We need a wall that ties a reception robot's floor plate to the deck 129 mm above it and steadies one of the two uprights; each robot takes one on the left and one on the right, 2,000 a year, and a single pattern for both would save stock. Measured from the floor plate's top, the middle of the robot's length and the upright's outer face, M4 screws come up through the floor plate and down through the deck 13 mm outboard, at the middle and 85 mm before and behind it, while the upright, 16 x 40 mm and centred 50 mm behind the middle, has M4 threads 99 and 115 mm up. Wheel axles that ride up and down begin 29 mm outboard, and a push on the head puts 16 N m fore and aft into each upright's foot.

The wall has to hold the upright well above its foot. At the middle of its two screws, 107 mm up, 16 N m becomes 150 N along the wall.

A channel laser-cut and bent from 2 mm 5052 aluminium does this without tooling. Its web lies flat on the upright. The flanges turn outward, because inward ones would run into the upright, and at 22 mm overall they stay 7 mm short of the axles. Each flange has three 5.4 mm holes for self-clinching M4 nuts, so the screws from below and above need no spanner inside.

Two 52 x 62 mm windows take about 31 g out of the web. The 96 mm of length left beside them, 2 mm thick, sees 150/192 = 0.8 MPa in shear. Bending asks more. The 64 mm between the windows, if it held the 150 N alone, 85 mm above their lower edge, would see 12,750/1,365 = 9 MPa. The flanges see most: 16 N m over the 170 mm between the end screws lifts 94 N, which on an 11 mm lever bends some 30 mm of flange to 1,034/20 = 52 MPa. 5052-H32 yields at about 190 MPa.

The upright's two 4.5 mm holes are repeated 50 mm before the middle. Turned half round, the same wall fits the other side.

The part in CadQuery (millimetres):

```python
"""Side wall. The left one: a channel whose flanges turn outward. It has the upright's holes at both ends, and so serves on the right too.

x runs outboard from the robot's middle, with the upright's outer face at 70; y runs to the rear from the middle of the robot's length;
z runs up from the ground, with the floor plate's top at 35."""

import cadquery as cq

FAR = 1500


def both(*spots):
    """The spots and their mirror images about the centre line."""
    return [(way * x, *rest) for x, *rest in spots for way in ((1, -1) if x else (1,))]


BRACKET_PITCH = 16
CHASSIS_Z = 31
CHASSIS_T = 4
CHASSIS_TOP = CHASSIS_Z + CHASSIS_T
DECK_Z = 164
SHEET = 2
POST_X = 62
POST_Y = 50
PROFILE = (16, 40)
POST_SIDE = POST_X + PROFILE[0] / 2
SIDE_LENGTH, SIDE_FLANGE, SIDE_SCREW_X, SIDE_SCREW_Y, SIDE_JOINT_Z = 200, 22, 83, 85, 142  # the side walls box chassis and deck, and hold the uprights
SIDE_WINDOWS, SIDE_WINDOW = (-58, 58), (52, 62)

SIDE_SCREWS = [(SIDE_SCREW_X, k * SIDE_SCREW_Y) for k in (-1, 0, 1)]
SIDE_LEVELS = [SIDE_JOINT_Z + k * BRACKET_PITCH / 2 for k in (-1, 1)]
M4_CLINCH = 5.4

x, tip, low, high = POST_SIDE, POST_SIDE + SIDE_FLANGE, CHASSIS_TOP, DECK_Z
wall = (
    cq.Workplane("XZ")
    .polyline([
        (tip, low), (x, low), (x, high), (tip, high),
        (tip, high - SHEET), (x + SHEET, high - SHEET), (x + SHEET, low + SHEET), (tip, low + SHEET),
    ])
    .close()
    .extrude(SIDE_LENGTH / 2, both=True)
    # the bends, inside and outside
    .edges("|Y").filter(lambda e: abs(e.Center().x - (x + SHEET)) < 0.01).fillet(SHEET)
    .edges("|Y and <X").fillet(2 * SHEET)
    # the flanges' corners
    .edges("|Z and >X").fillet(5)
)

windows = (
    cq.Workplane("YZ", origin=(POST_SIDE, 0, 0))
    .pushPoints([(y, CHASSIS_TOP + 22 + SIDE_WINDOW[1] / 2) for y in SIDE_WINDOWS])
    .rect(*SIDE_WINDOW)
    .extrude(SHEET)
    .edges("|X").fillet(20)
)
flange_holes = cq.Workplane("XY").pushPoints(SIDE_SCREWS).circle(M4_CLINCH / 2).extrude(FAR)
post_holes = cq.Workplane("YZ").pushPoints(both(*((POST_Y, z) for z in SIDE_LEVELS))).circle(4.5 / 2).extrude(FAR)

result = wall.cut(windows).cut(flange_holes).cut(post_holes)
```
